Front body of a 3.5 kg surveillance drone, 30 a year, flown in drizzle. Millimetres: x forward, y left, z up from the belly.

- x -30: permanent joint in the rear body's oval opening, 145.3 × 121.3, centre z 79.
- y ±135: wing roots, 356 chord, nose at x 123. Each brings a 6 mm pin, 15 deep, at x 95, z 126, loaded 66 N. Three-pole sockets, 12 × 5, at x 46 and 26, z 128; right side also a 7 mm square coaxial socket at x 66.
- Equipment tray at z 44: M3 at (193.5, ±12) and on a 61 square round x 24. It carries an 870 g battery, 110 × 50 × 75, loaded from above; 3 g.
- Lid: x 208 to -18, 40 wide in front, 104 behind; front tongue 20 wide, M3 at x -12.
- Camera window 20 × 2 at x 255, facing 60° below the horizon.
- Probe base 6 mm at (118, 112, 122); M12 button at (40, 72).

Thirty a year doesn't pay for moulds, and the many sockets suit printing, so this is laser-sintered PA12. A 1.0 mm skin carries everything on printed frames.

The wing pin's socket is reamed to 6.05 mm. Its boss sits on a 2 mm web from skin to skin, and 66 N over 6 × 15 mm is only 0.7 N/mm². Sockets for the plugs have 0.15 mm play per side for adhesive.

Tray posts are 9 mm across with holes for M3 heat-set inserts. They stand on 1 mm webs with gaps at the keel, so water reaches the 3 mm drain.

The lid rests on a 6 mm ledge. A lip 3 mm high turns that ledge into a gutter, and two pipes drain it. The opening inside narrows from 92 mm to about 60 mm at x 182, so the 50 mm battery passes.

At the rear, a collar 8 mm long and 2.5 mm thick enters the other half and gives the adhesive its area. The window drops in from outside against a 17 mm aperture.

The model, in build123d:

```python
"""Nose section."""

import math
from collections import namedtuple
from functools import cache
from build123d import *

WING_TOP, WING_BOTTOM = (1, (18, 24, 17, 10, 6)), (1, (10, 9.5, 8.5, 10, 7))  # reflexed, 11% thick
BODY_TOP, BODY_BOTTOM = (0.5, (130, 150, 160, 95, 130)), (0.5, (155, 195, 250, 185, 95))
WING_Z, TRAILING_EDGE = 122, 1.2
ROOT_Y, KINK_Y, TIP_Y = 135, 300, 635
ROOT_ROW = (ROOT_Y, 123, -233, 0, 0, 26, 13, 0)
KINK_ROW = (KINK_Y, 22, -254, 0, 0, 21, 10, 0)
TIP_ROW = (TIP_Y, -140, -310, -3, 3, 12, 6, 0)  # 2 degrees of washout
BODY_ROWS = [
    (0, 283, -352, -36, -4, 70, 100, 1),
    (15, 279, -349, -35, -4, 68, 99, 1),
    (30, 267, -339, -32, -3, 63, 97, 0.95),
    (45, 245, -322, -27, -2, 56, 94, 0.85),
    (60, 215, -305, -20, -1, 48, 88, 0.7),
    (75, 183, -288, -11, 0, 39, 77, 0.55),
    (90, 158, -271, -4, 0, 32, 56, 0.38),
    (105, 143, -253, -1, 0, 29, 31, 0.2),
    (120, 132, -239, 0, 0, 27, 17, 0.06),
    ROOT_ROW,
]
BODY_WALL = 1.0
END_RIB = 1.5
RIB = 1
PLAY = 0.15
LEAD_IN = 0.5
SEAM_X, BULKHEAD, COLLAR, COLLAR_WALL = -30, 1.2, 8, 2.5
PASSAGE_Z, PASSAGE = 79, (70, 58)  # oval opening in the bulkheads
INSERT_D = 4
INSERT_L = 5
BOSS_D = 9
REAM_PLAY = 0.05
LAND_WALL = 2
SIDE_PLATE_Y = 100
INCIDENCE_AT = (95, 126)
INCIDENCE_PIN = (6, 30)
LEAD_X = -156
LEAD_Z = 122.5
ROOT_SLOT = (-22, 12)  # to reach the leads behind the root ribs
DRAINS_X, DRAIN, LIMBER = (10, -36), 3, (8, 5)  # drains at the lowest point of each section, and gaps under the floor webs
Connector = namedtuple("Connector", "wide high depth socket plug")
MR30 = Connector(12, 5, 5, 11, 8)
COAX = Connector(7, 7, 5, 11, 8)
POCKET_WALL = 1.2
ROOT_PLUGS = {"front": (46, 128), "rear": (26, 128), "servo": (LEAD_X, LEAD_Z)}  # x and z; they mate as the wing slides home
COAX_AT = (66, 128)  # on the right root only
BATTERY_HATCH, BATTERY_SEAT = [(208, 20), (185, 36), (130, 52), (-18, 52)], ((208, 123), (-18, 144))
HATCH_CORNER = 12
LEDGE = 6
HATCH_TONGUE = (20, 4, 2)
BATTERY_HATCH_SCREWS = [-12]
LIP = (1, 3)
GUTTER_FRONT = 198
BATTERY_DRAIN = ((202, 19), 70, 56)
SADDLE_RIB = 2
TRAY_Z = 44
BRACKET_SCREWS, FLOOR_WEB_X = (193.5, 12), 132
WINDOW_X, CAMERA_TILT, GLASS, GLASS_DEPTH = 255, 30, (20, 2), 2.5
PITOT_AT = (118, 112, 122)
PITOT = (4, 102)
PITOT_BASE = (6, 22)
BUTTON_AT = (40, 72)
BUTTON = (12, 14)
BUTTON_PANEL = 3
BOARD_X = 24
BOARD_HOLES = 61
STACK_X = -91
UP, DOWN = (Align.CENTER, Align.CENTER, Align.MIN), (Align.CENTER, Align.CENTER, Align.MAX)
FAR = 400


def ordinate(shape, u):
    power, weights = shape
    return math.sqrt(u) * (1 - u) ** power * sum(w * math.comb(4, k) * u**k * (1 - u) ** (4 - k) for k, w in enumerate(weights))


@cache
def fullest(shape):
    return max(ordinate(shape, k / 200) for k in range(201))


def height(row, u, side):
    """The upper (1) or lower (-1) surface above WING_Z, at u of the row's chord."""
    nose, tail, over, under, share = row[3:8]
    wing, body, size = (WING_TOP, BODY_TOP, over) if side > 0 else (WING_BOTTOM, BODY_BOTTOM, under)
    half = size * ((1 - share) * ordinate(wing, u) / fullest(wing) + share * ordinate(body, u) / fullest(body))
    return nose + (tail - nose) * u + side * (half + u * TRAILING_EDGE / 2)


def between(a, b, t):
    return tuple(p + (q - p) * t for p, q in zip(a, b))


def skin_z(x, y, side):
    """The height of the skin over a point of the plan."""
    rows = [*BODY_ROWS, KINK_ROW, TIP_ROW]
    a, b = next((a, b) for a, b in zip(rows, rows[1:]) if abs(y) <= b[0])
    row = between(a, b, (abs(y) - a[0]) / (b[0] - a[0]))
    return WING_Z + height(row, (row[1] - x) / (row[1] - row[2]), side)


def camber_z(x, y):
    return (skin_z(x, y, 1) + skin_z(x, y, -1)) / 2


def thickness(x, y):
    return skin_z(x, y, 1) - skin_z(x, y, -1)


def spaced(turn, blunt=0):
    """Stations along a chord, close at the nose and again toward the tail, the more so if that is blunt."""
    sweep = (0.85 + 0.13 * blunt) * math.pi
    return (1 - math.cos(sweep * turn)) / (1 - math.cos(sweep))


def surface(row, turn):
    """A point of a row's section; turn runs from -1 (tail, below) over the nose to 1. A row may end in a rise and a lean; none here does."""
    u = spaced(turn, math.sqrt(row[7]))
    rise, lean = row[8:] or (0, 0)
    h = height(row, u, 1 if turn > 0 else -1)
    return Vector(row[1] + (row[2] - row[1]) * u, row[0] - h * math.sin(math.radians(lean)), WING_Z + rise + h * math.cos(math.radians(lean)))


def sections(rows, wall=0.0, first=0.0, last=1.0):
    """The rows' outlines or, with a wall, those of the room inside, from turn first to turn last."""
    outlines = []
    for k, row in enumerate(rows):
        before, after = rows[max(k - 1, 0)], rows[min(k + 1, len(rows) - 1)]
        lean = math.radians(row[9] if row[8:] else 0)
        end = last + (0.02 * row[7] if wall else 0)
        halves = []
        for side in (-1, 1):
            halves.append([])
            for turn in (side * (first + (end - first) * n / 14) for n in range(15)):
                point = surface(row, turn)
                if wall:
                    along = surface(row, turn + 0.002) - surface(row, turn - 0.002)
                    inward = along.cross(Vector(0, math.cos(lean), math.sin(lean))).normalized()
                    normal = along.cross(surface(after, turn) - surface(before, turn)).normalized()
                    point += inward * (wall / abs(normal.dot(inward)))
                halves[-1].append(point)
        below, above = halves[0][::-1], halves[1]
        curves = [below, above] if first else [below + above[1:]]
        edges = [Edge.make_spline(points, parameters=list(range(len(points)))) for points in curves]
        if not first:  # lower and upper skin part at the leading edge
            edges = [edges[0].trim(a, b) for a, b in ((below[0], below[-1]), (above[0], above[-1]))]
        edges += [Edge.make_line(a[-1], b[0]) for a, b in zip(curves, curves[1:] + curves[:1])]
        outlines.append(Wire(edges))
    return outlines


def lofted(rows, wall=0.0, last=1.0):
    return Solid.make_loft(sections(rows, wall, last=last), ruled=len(rows) == 2)


@cache
def body_loft(wall=0.0):
    return lofted([(-row[0], *row[1:]) for row in BODY_ROWS[:0:-1]] + BODY_ROWS, wall, last=0.91 if wall else 1)


def across(y):
    """The plane of a rib: sketch x and y are the aircraft's x and z, and it faces the right wing."""
    return Plane.XZ.offset(-y)


def seat_plane(seat):
    """A hatch's seat; its origin lies over x = 0."""
    (x0, z0), (x1, z1) = seat
    slope = (z1 - z0) / (x1 - x0)
    return Plane((0, 0, z0 - slope * x0), x_dir=(1, 0, slope), z_dir=(-slope, 0, 1))


def paired(points):
    return [(x, side * y) for x, y in points for side in (1, -1)]


def outline(half, corner, grow=0.0):
    """A symmetric plan from its left half, front to rear, with round corners."""
    with BuildSketch() as plan:
        Polygon(*half, *[(x, -y) for x, y in half[::-1]], align=None)
        fillet(plan.vertices(), corner)
        if grow:
            offset(amount=grow)
    return plan.sketch


def mirrored(place):
    """The place on the other wing, for a piece that is symmetric about its own XZ plane."""
    plane = Plane(place)
    origin, x_dir, z_dir = (Vector(v.X, -v.Y, v.Z) for v in (plane.origin, plane.x_dir, plane.z_dir))
    return Plane(origin, x_dir=x_dir, z_dir=z_dir).location


def both(*places):
    return [*places, *map(mirrored, places)]


def drilled(d, depth):
    """A hole down from z = 0 with a lead-in, as a tool to cut with."""
    with BuildPart() as tool:
        with BuildSketch(Plane.XZ):
            Polygon((0, 0.1), (0, -depth), (d / 2, -depth), (d / 2, -LEAD_IN), (d / 2 + LEAD_IN + 0.1, 0.1), align=None)
        revolve(axis=Axis.Z)
    return tool.part


def shell(skin, room, frame, cuts):
    """A skin that is hollow but for the frame printed inside it, less the cuts."""
    with BuildPart() as hollow:
        add(room)
        add(frame, mode=Mode.SUBTRACT)
    with BuildPart() as piece:
        add(skin)
        add(hollow.part, mode=Mode.SUBTRACT)
        add(cuts, mode=Mode.SUBTRACT)
    return piece.part


def rib_slot(y, rear, front, rim=3.5, grow=0.0):
    """A lightening hole for the rib at y, as a sketch."""
    high = min(thickness(rear, y), thickness(front, y)) - 2 * rim
    ends = [(x, camber_z(x, y)) for x in (rear + high / 2, front - high / 2)]
    with BuildSketch() as slot:
        SlotCenterPoint(between(*ends, 0.5), ends[1], high + 2 * grow)
    return slot.sketch


def on_root(x, z, side=1):
    """A place on the wing's root; its z points outboard."""
    return Plane((x, side * ROOT_Y, z), x_dir=(1, 0, 0), z_dir=(0, side, 0)).location


def pocket(c, grow, length):
    """The room for a bonded plug or socket or, grown by a wall, the boss round it; it reaches both ways from the mating face."""
    with BuildPart() as block:
        Box(c.wide + 2 * (PLAY + grow), c.high + 2 * (PLAY + grow), 2 * length)
    return block.part


def root_pockets(side, places):
    """The bosses behind a root rib, and the pockets through them."""
    with BuildPart() as bosses:
        for c, at in places:
            with Locations(on_root(*at, side)):
                add(pocket(c, POCKET_WALL, c.plug))
    with BuildPart() as pockets:
        for c, at in places:
            with Locations(on_root(*at, side)):
                add(pocket(c, 0, c.socket + 1))
    return bosses.part, pockets.part


def incidence_boss(side):
    """The boss of the incidence pin on both sides of the root, on a web from skin to skin."""
    with BuildPart() as boss:
        with BuildSketch(Plane(on_root(*INCIDENCE_AT, side))):
            Circle(INCIDENCE_PIN[0] / 2 + LAND_WALL)
            Rectangle(SADDLE_RIB, 60)
        extrude(amount=INCIDENCE_PIN[1] / 2 + END_RIB, both=True)
    return boss.part


WINDOW = Plane((WINDOW_X, 0, skin_z(WINDOW_X, 0, -1)), x_dir=(math.cos(math.radians(CAMERA_TILT)), 0, math.sin(math.radians(CAMERA_TILT))),
               z_dir=(-math.sin(math.radians(CAMERA_TILT)), 0, math.cos(math.radians(CAMERA_TILT)))).location  # z points into the nose
PROBE = Plane(PITOT_AT, x_dir=(0, 0, 1), z_dir=(1, 0, 0)).location
BUTTON_SEAT = Location((*BUTTON_AT, skin_z(*BUTTON_AT, 1) - 4))
BOARD_POSTS, STACK = ([(x + a * BOARD_HOLES / 2, b * BOARD_HOLES / 2) for a in (1, -1) for b in (1, -1)] for x in (BOARD_X, STACK_X))
TRAY_POSTS = paired([BRACKET_SCREWS]) + BOARD_POSTS


def hatch_opening(half, screws, grow=0.0):
    """The opening inside a hatch's ledge, which passes round each screw."""
    with BuildSketch() as opening:
        add(outline(half, HATCH_CORNER, grow - LEDGE))
        with Locations(*[(x, 0) for x in screws]):
            Circle(BOSS_D / 2 + 2.5 - grow, mode=Mode.SUBTRACT)
        split(bisect_by=Plane.YZ.offset(GUTTER_FRONT + grow), keep=Keep.BOTTOM)
    return opening.sketch


def gutter_drains(seat, drain, wall=0.0):
    """Two pipes from the low end of a gutter or, with no wall, their bores."""
    at, lean, length = drain
    with BuildPart() as pipes:
        with Locations(*both(seat_plane(seat).location * Location((*at, -LEAD_IN), (lean, 0, 0)))):
            Cylinder(DRAIN / 2 + wall, length + 1 - wall, align=DOWN)
            Sphere(DRAIN / 2 + wall)
    return pipes.part


def coaming(half, seat, screws, drain, draft=0):
    """The wall and ledge round a hatch, with a lug for each screw."""
    with BuildPart() as frame:
        with BuildSketch(seat_plane(seat).offset(-END_RIB)):
            add(outline(half, HATCH_CORNER, BODY_WALL))
        extrude(amount=60, taper=-draft)
        with BuildSketch(seat_plane(seat)):
            with Locations(*[(x, 0) for x in screws]):
                Circle(BOSS_D / 2 + 1)
        extrude(amount=-INSERT_L - 3)
        add(gutter_drains(seat, drain, BODY_WALL))
    return frame.part


def hatchway(half, seat, screws, drain, draft=0):
    """The recess for a hatch, the opening inside its gutter, the drains and the holes for the inserts."""
    with BuildPart() as cuts:
        with BuildSketch(seat_plane(seat)):
            add(outline(half, HATCH_CORNER))
        extrude(amount=60, taper=-draft)
        with BuildSketch(seat_plane(seat)):
            add(hatch_opening(half, screws, LIP[0]))
        extrude(amount=LIP[1], mode=Mode.SUBTRACT)
        with BuildSketch(seat_plane(seat).offset(LIP[1])):
            add(hatch_opening(half, screws))
        extrude(amount=-LIP[1] - END_RIB - 1)
        with Locations(*[seat_plane(seat).location * Location((x, 0)) for x in screws]):
            add(drilled(INSERT_D, INSERT_L + 1.5))
        add(gutter_drains(seat, drain))
    return cuts.part


def floor(z, posts, *more_webs):
    """The posts under a tray, on webs that let water pass along the keel."""
    webs = sorted({x for x, _ in posts}) + list(more_webs)
    with BuildPart() as frame:
        with BuildSketch(Plane.XY.offset(z)):
            with Locations(*[(x, 0) for x in webs]):
                Rectangle(RIB, FAR)
            with Locations(*posts):
                Circle(BOSS_D / 2)
        extrude(amount=-z - 5)
        with Locations(*[(x, 0, skin_z(x, 0, -1)) for x in webs]):
            Box(2 * RIB, LIMBER[0], 2 * LIMBER[1], mode=Mode.SUBTRACT)
    return frame.part


def bulkhead_openings(grow):
    with BuildSketch() as openings:
        with Locations((0, PASSAGE_Z)):
            Ellipse(PASSAGE[0] + grow, PASSAGE[1] + grow)
        with Locations(*[(y, WING_Z + 4) for y in (-SIDE_PLATE_Y, SIDE_PLATE_Y)]):
            Ellipse(18, 14)
    return openings.sketch


sockets = [(MR30, ROOT_PLUGS["front"]), (MR30, ROOT_PLUGS["rear"])]
pockets = [root_pockets(1, sockets), root_pockets(-1, [*sockets, (COAX, COAX_AT)])]
with BuildPart() as skin:
    add(body_loft())
    split(bisect_by=Plane.YZ.offset(SEAM_X), keep=Keep.TOP)
    with BuildSketch(Plane.YZ.offset(SEAM_X)):  # collar that enters the tail section
        with Locations((0, PASSAGE_Z)):
            Ellipse(PASSAGE[0] + COLLAR_WALL, PASSAGE[1] + COLLAR_WALL)
    extrude(amount=-COLLAR)
with BuildPart() as frame:
    with BuildSketch(Plane.YZ.offset(SEAM_X + BULKHEAD)):  # bulkhead
        Rectangle(FAR, FAR)
    extrude(amount=-FAR)
    with Locations(*[(0, side * (ROOT_Y - END_RIB + 5), WING_Z) for side in (1, -1)]):  # root ribs
        Box(FAR, 10, FAR)
    add([incidence_boss(side) for side in (1, -1)] + [bosses for bosses, _ in pockets])
    add(coaming(BATTERY_HATCH, BATTERY_SEAT, BATTERY_HATCH_SCREWS, BATTERY_DRAIN))
    with Locations(seat_plane(BATTERY_SEAT).location * Location((BATTERY_HATCH[0][0], 0, -END_RIB))):  # socket for the hatch's tongue
        Box(2 * HATCH_TONGUE[1] + 4, HATCH_TONGUE[0] + 4, 20, align=UP)
    add(floor(TRAY_Z, TRAY_POSTS, FLOOR_WEB_X))
    with Locations(WINDOW * Location((0, 0, GLASS_DEPTH + GLASS[1] + 1.5))):
        Cylinder(GLASS[0] / 2 + 2, 20, align=DOWN)
    with Locations(PROBE):
        Cylinder(PITOT_BASE[0] / 2 + END_RIB, PITOT[1], align=UP)
    with Locations(BUTTON_SEAT * Location((0, 0, -BUTTON_PANEL))):
        Cylinder(BUTTON[0] / 2 + 3, 20, align=UP)
with BuildPart() as cuts:
    add(hatchway(BATTERY_HATCH, BATTERY_SEAT, BATTERY_HATCH_SCREWS, BATTERY_DRAIN))
    with Locations(seat_plane(BATTERY_SEAT).location * Location((BATTERY_HATCH[0][0], 0))):
        Box(2 * HATCH_TONGUE[1] + 1, HATCH_TONGUE[0] + 1, HATCH_TONGUE[2] + 0.4, align=UP)
    with BuildSketch(Plane.YZ.offset(SEAM_X)):
        add(bulkhead_openings(0))
    extrude(amount=COLLAR + 1, both=True)
    for side in (1, -1):
        with BuildSketch(across(side * ROOT_Y)):
            add(rib_slot(ROOT_Y, *ROOT_SLOT, rim=6))
        extrude(amount=END_RIB + 1, both=True)
        with Locations(on_root(*INCIDENCE_AT, side)):
            add(drilled(INCIDENCE_PIN[0] + REAM_PLAY, INCIDENCE_PIN[1] / 2 + END_RIB + 1))
    add([holes for _, holes in pockets])
    with Locations((DRAINS_X[0], 0, 0)):
        Cylinder(DRAIN / 2, 10)
    with Locations(*[(x, y, TRAY_Z) for x, y in TRAY_POSTS]):
        add(drilled(INSERT_D, INSERT_L + 1.5))
    with Locations(WINDOW * Location((0, 0, GLASS_DEPTH + GLASS[1]))):  # seat and aperture of the camera window
        Cylinder(GLASS[0] / 2 + PLAY, 10, align=DOWN)
        Cylinder(GLASS[0] / 2 - 1.5, 6)
    with Locations(PROBE):
        Cylinder(PITOT_BASE[0] / 2 + PLAY, PITOT[1], align=UP)
    with Locations(BUTTON_SEAT):
        Cylinder(BUTTON[0] / 2 + 1.5, 20, align=UP)
        Cylinder(BUTTON[0] / 2 + PLAY, 10)

result = shell(skin.part, body_loft(BODY_WALL), frame.part, cuts.part)
```
